Thirty sprung clips hold the quilt on each machine, which makes 6,000 a year. Design the fixed half, on which the lever turns and the cloth is pinched.

It sits on a flat bar 44.45 mm wide. Datum is the bar's top, on its centre line; "in" means toward the quilt. Under some of the clips on the frame's sides slides its front bar, from 24 mm in and with its top 3.2 mm below the datum. An M5 hole in the bar lies 13 mm out. The lever turns on an 8 mm pin, 10 mm in and 22 mm up, with 54 mm between the pin's head and its retainer. The lever's ears are 45.8 mm apart over their outsides. Its jaw comes down 39 to 43 mm in and presses with 62 N. Opening must end when the lever's underside, 29.5 mm out from the pin, is 24.7 mm above the bar. The cloth must not slip, and the clip must not turn on its single screw.

At 6,000 a year, with hinge, stop and gripping surface in one piece, moulding is the natural choice. PA6-GF30 has the stiffness. The plate is 56 mm wide and 3 mm thick; from the ears to the jaw 62 N bends it with 22 mm of lever, 16 N/mm².

Two ears, 3.8 mm thick at the plate, stand just outside the lever's and fit within the pin's 54 mm. The gap is drawn as 0.2 mm a side at the plate, and the draft opens it to at least 0.5 mm at the pin. The pin hole is 8.2 mm and needs a side core from each side of the tool. Ears, stop, ridges and lip have 1 degree of draft or more.

Two ridges, 1.5 mm high and 10 mm apart, lie either side of the jaw, so the cloth is crimped between them. A cross wall 24.7 mm high stops the lever. A lip 2.5 mm deep hooks over the bar's inner edge with 0.3 mm of play and keeps the clip square on its one screw. It clears the front bar by 0.7 mm, so it can't be made much deeper.

CAD program (build123d, mm):

```python
"""Clip base."""

from build123d import *

X = Vector(1, 0, 0)
SIDES = (-1, 1)
CUT = Mode.SUBTRACT
CLEAR = {3: 3.4, 4: 4.5, 5: 5.5, 6: 6.6, 8: 9, 10: 11, 12: 13.5}
CLAMP_BAR = (44.45, 19.05)
CLIP_WIDTH = 56
CLIP_WALL = 3
CLIP_NOSE = 52
CLIP_HEEL = 21
CLIP_PIN = Vector(0, 10, 22)
CLIP_SCREW = (0, -13)
CLIP_PIN_SEAT = 8.2
CLIP_STOP = 24.7
CLIP_RIDGES = (36, 46)


def span(size, centre=0):
    return centre - size / 2, centre + size / 2


def drill(d, mouths, way, depth):
    with Locations(*[Plane(mouth, z_dir=way) for mouth in mouths]):
        Cylinder(d / 2, depth, align=(Align.CENTER, Align.CENTER, Align.MIN), mode=CUT)


def patch(x, y, radius=0, mode=Mode.ADD):
    with Locations((sum(x) / 2, sum(y) / 2)):
        if radius:
            RectangleRounded(abs(x[1] - x[0]), abs(y[1] - y[0]), radius, mode=mode)
        else:
            Rectangle(abs(x[1] - x[0]), abs(y[1] - y[0]), mode=mode)


def discs(d, spots, mode=Mode.ADD):
    with Locations(*spots):
        Circle(d / 2, mode=mode)


def holes(d, spots):
    discs(d, spots, CUT)


with BuildPart() as base:
    with BuildSketch():
        patch(span(CLIP_WIDTH), (-CLIP_HEEL, CLIP_NOSE), 4)
        holes(CLEAR[5], [CLIP_SCREW])
    extrude(amount=CLIP_WALL)
    with BuildSketch(Plane.XY.offset(CLIP_WALL)):  # hinge ears
        for side in SIDES:
            patch(span(3.8, side * 25), span(18, CLIP_PIN.Y))
    extrude(amount=CLIP_PIN.Z + 5, taper=1)
    fillet(base.edges().filter_by(Axis.X).group_by(Axis.Z)[-1], 8)
    with BuildSketch(Plane.XY.offset(CLIP_WALL)):  # the lever's stop
        patch(span(36), span(2.6, 1.5 - CLIP_HEEL))
    extrude(amount=CLIP_STOP - CLIP_WALL, taper=1)
    with BuildSketch(Plane.XY.offset(CLIP_WALL)):  # the jaw crimps the cloth between two ridges
        for y in CLIP_RIDGES:
            patch(span(48), span(1.8, y))
    extrude(amount=1.5, taper=3)
    with BuildSketch():  # the lip squares the clip on its bar
        patch(span(44), span(2.4, CLAMP_BAR[0] / 2 + 1.5))
    extrude(amount=-2.5, taper=1)
    drill(CLIP_PIN_SEAT, [CLIP_PIN - X * CLIP_WIDTH], X, 2 * CLIP_WIDTH)

result = base.part
```
